This part closes the top of a toy's clockwork motor, carries two shafts and takes the pull when a child tugs the winding knob with 45 N. From the 2 mm winding shaft's axis and the top face of the plate below: a gear of 11 mm tip radius turns between 4.45 and 7.35 mm up, with a saw-tooth ratchet in its top out to 8.6 mm radius; a pinion of 5.5 mm tip radius meshes with it at (0, 15.5) on a 1.5 mm spindle that ends at 9.1; a 3.2 mm shaft collar and a 6.4 mm pawl hub both end at 7.65. Under the gear a spring chamber of 10.8 mm radius, 11.3 at its rounded foot, stands 4.3 mm high on the plate; the spring's outer hook sticks out of it on the +x side to 11.7 mm radius, with its top edge at 4.15, and must be kept down. Pegs of 1.8 mm rise 2.8 mm at (±9.6, 9.9) and (0, -13.4), the toy's hull holds the part down at height 9.1 from 10.4 mm out on each side and with a rib at y = 21, and between the sides there is room up to 13.6 as far back as y = 17. Grease must reach the ratchet after closing; 200,000 a year.

The tug arrives in the middle and is held at the sides, so the roof works as a beam. A plain 1 mm roof would be far too limp. Two crossed ribs, 1.2 mm thick and 4 mm high, make it 5 mm deep along those lines. If the one across takes it all, 22.5 N × 8.3 mm beside the centre boss gives 187 N mm / 5 mm³ = 37 MPa, less with the roof's help.

The part is moulded in ABS and cemented to the pegs by three hollow legs with 1.9 mm sockets. The hood clears the gear by about 0.4 mm. Inside it, a boss stands 0.15 mm above the collar and pawl hub, and a ring outside the ratchet stands 0.15 mm above the gear, so nothing can climb out of place. The hood's rim, 11.4 mm in radius inside, passes 0.15 mm above the spring's outer hook and overlaps it by 0.3 mm, which keeps the hook down.

The winding shaft's bore runs up through the centre boss, which makes it 5.3 mm long and steadies the knob. Four 4.4 mm ports in the roof let grease in. The hood's outer shoulder stays square, because the hull's ribs bear on it.

The model, in build123d:

```python
"""Motor cover. A hood over the main gear and its pinion, on three hollow legs; its rim keeps the spring's outer hook down.

The winding shaft stands on the origin, and the top face of the plate below lies at z = 16.6.
"""

from math import hypot
from build123d import *

DRAFT = 1
SHAFT_HOLE, SHAFT_CHAMFER = 2.15, 0.2
LEAD_IN = 0.3
CORNER_R, ROOT_R = 0.5, 0.25  # inside corners: half a wall between walls, a quarter at the roots of ribs
MODULE = 0.5
MAIN_TEETH = 42
SPINDLE_TEETH = 20
REAR_Y = MODULE * (MAIN_TEETH + SPINDLE_TEETH) / 2
RIB_T = 1.2
CASE_WALL = 1
DIVIDER_Z = 15.6
COVER_TOP = 25.7
COVER_RIB_H, COVER_RIB_FLAT, COVER_RIB_R, COVER_RIB_TOE = 4, 6, 10, 2.4
CASE_R = 12.4
TAIL_R = 9.3
HOOD_TAIL_R = 7
EAR_AT = [(9.6, 9.9), (-9.6, 9.9), (0, -13.4)]
EAR_D = 3.8
LEG_SOCKET = 1.9
PORTS, PORT_D, PORT_R = 4, 4.4, 5.8
SPINDLE_HOLE = 1.6
SPINDLE_BOSS_D = 3.6
END_PLAY = 0.15
CHAMBER_Z = DIVIDER_Z + CASE_WALL
CHAMBER_H = 4.3
CHAMBER_TOP = CHAMBER_Z + CHAMBER_H
MAIN_Z = CHAMBER_TOP + END_PLAY
MAIN_H = 2.9
ARBOR_TOP = 24.25
RATCHET_PLAY = 0.08
RATCHET_FACE = (5.85, 6.6)
PAWL_TIP_X = -5.2
PAWL_HUB_D = 6.4
RATCHET_ROOT_R = hypot(PAWL_TIP_X - RATCHET_PLAY, RATCHET_FACE[1])
CROWN_AT = (0, REAR_Y)


def level(z):
    return Plane.XY.offset(z)


def discs(places, d, z):
    with BuildSketch(level(z)) as sketch:
        with Locations(*places):
            Circle(d / 2)
    return sketch.sketch


def case_sections(z, grow=0, ears=True, tail_r=TAIL_R):
    """The motor case's outline as its drum, its tail and its ears."""
    with BuildSketch(level(z)) as tail:
        with Locations((0, REAR_Y / 2)):
            SlotCenterToCenter(REAR_Y, 2 * (tail_r + grow), rotation=90)
    return [discs([(0, 0)], 2 * (CASE_R + grow), z), tail.sketch] + [discs(EAR_AT, EAR_D + 2 * grow, z)] * ears


def turned(points):
    """An upright section of (radius, z), to revolve about z or to draw out as a rib."""
    with BuildSketch(Plane.XZ) as sketch:
        Polygon(*points, align=None)
    return sketch.sketch


def hollow(sections, height):
    """Cuts one drafted room upward from the sections, with every corner rounded."""
    with BuildPart(mode=Mode.PRIVATE) as room:
        for section in sections:
            extrude(section, height, taper=DRAFT)
        fillet(room.edges() - room.edges().group_by(Axis.Z)[0], CORNER_R)
    add(room.part, mode=Mode.SUBTRACT)


def roots(builder, z):
    """The edges along which ribs and bosses stand on a wall's face at height z."""
    faces = [face for face in builder.faces().filter_by(Plane.XY) if abs(face.center().Z - z) < 0.01]
    return ShapeList(edge for face in faces for wire in face.inner_wires() for edge in wire.edges())


def lead_in(places, d, z, way, size=LEAD_IN):
    """Chamfers the mouths of holes that run up (way 1) or down (way -1) from height z."""
    extrude(discs(places, d + 2 * size, z), way * 1.5 * size, taper=45, mode=Mode.SUBTRACT)


def rib(points, t, root):
    """A rib with that outline in x and z, t thick on its root plane and drafted away from it."""
    with BuildPart(mode=Mode.PRIVATE) as blade:
        extrude(turned(points), t / 2, both=True)
        draft(blade.faces().filter_by(Axis.Y), root, DRAFT / 2)
    return blade.part


roof = COVER_TOP - CASE_WALL
boss_z, ring_z = ARBOR_TOP + END_PLAY, MAIN_Z + MAIN_H + END_PLAY
with BuildPart() as cover:
    # The hood's shoulder is square outside, since the upper hull's ribs bear on it
    for section in case_sections(CHAMBER_TOP, tail_r=HOOD_TAIL_R):
        extrude(section, COVER_TOP - CHAMBER_TOP, taper=DRAFT)
    hollow(case_sections(CHAMBER_TOP, -CASE_WALL, ears=False, tail_r=HOOD_TAIL_R), roof - CHAMBER_TOP)
    # Legs that are cemented on the base's pegs
    extrude(discs(EAR_AT, EAR_D, CHAMBER_TOP), -CHAMBER_H, taper=DRAFT / 2)
    extrude(discs(EAR_AT, LEG_SOCKET, CHAMBER_Z), CHAMBER_H, taper=DRAFT / 2, mode=Mode.SUBTRACT)
    lead_in(EAR_AT, LEG_SOCKET, CHAMBER_Z, 1, SHAFT_CHAMFER)
    # Top bearings of the winding shaft and the pinion's spindle, and faces that keep the pawl plate and the main gear down
    extrude(discs([(0, 0)], SHAFT_HOLE + 2 * CASE_WALL, COVER_TOP), COVER_RIB_H, taper=DRAFT)
    extrude(discs([(0, 0)], PAWL_HUB_D, boss_z), roof - boss_z)
    extrude(discs([CROWN_AT], SPINDLE_BOSS_D, ring_z), roof - ring_z)
    with BuildSketch(level(ring_z)):
        Circle(RATCHET_ROOT_R + CASE_WALL + END_PLAY)
        Circle(RATCHET_ROOT_R + END_PLAY, mode=Mode.SUBTRACT)
    extrude(amount=roof - ring_z)
    fillet(cover.edges(Select.LAST).filter_by(GeomType.CIRCLE).group_by(Axis.Z)[-1].sort_by(SortBy.RADIUS)[0], ROOT_R)
    # Crossed ribs that take a pull on the knob
    half = [(COVER_RIB_R, COVER_TOP), (COVER_RIB_R - LEAD_IN, COVER_TOP + COVER_RIB_TOE), (COVER_RIB_FLAT, COVER_TOP + COVER_RIB_H)]
    cross_rib = rib([*half, *[(-x, z) for x, z in reversed(half)]], RIB_T, level(COVER_TOP))
    with Locations(Rot(Z=0), Rot(Z=90)):
        add(cross_rib)
    fillet(roots(cover, COVER_TOP) + roots(cover, roof), ROOT_R)
    # Cores of the ears, and the two bearings' bores
    extrude(discs(EAR_AT, LEG_SOCKET, COVER_TOP), CHAMBER_TOP + CASE_WALL - COVER_TOP, taper=DRAFT / 2, mode=Mode.SUBTRACT)
    extrude(discs([(0, 0)], SHAFT_HOLE, boss_z), COVER_TOP + COVER_RIB_H - boss_z, mode=Mode.SUBTRACT)
    extrude(discs([CROWN_AT], SPINDLE_HOLE, ring_z), COVER_TOP - ring_z, mode=Mode.SUBTRACT)
    lead_in([(0, 0)], SHAFT_HOLE, boss_z, 1, SHAFT_CHAMFER)
    lead_in([CROWN_AT], SPINDLE_HOLE, ring_z, 1)
    # Ports for greasing the ratchet
    with BuildSketch(level(roof)):
        with PolarLocations(PORT_R, PORTS, 180 / PORTS):
            Circle(PORT_D / 2)
    extrude(amount=CASE_WALL, taper=-DRAFT, mode=Mode.SUBTRACT)

result = cover.part
```
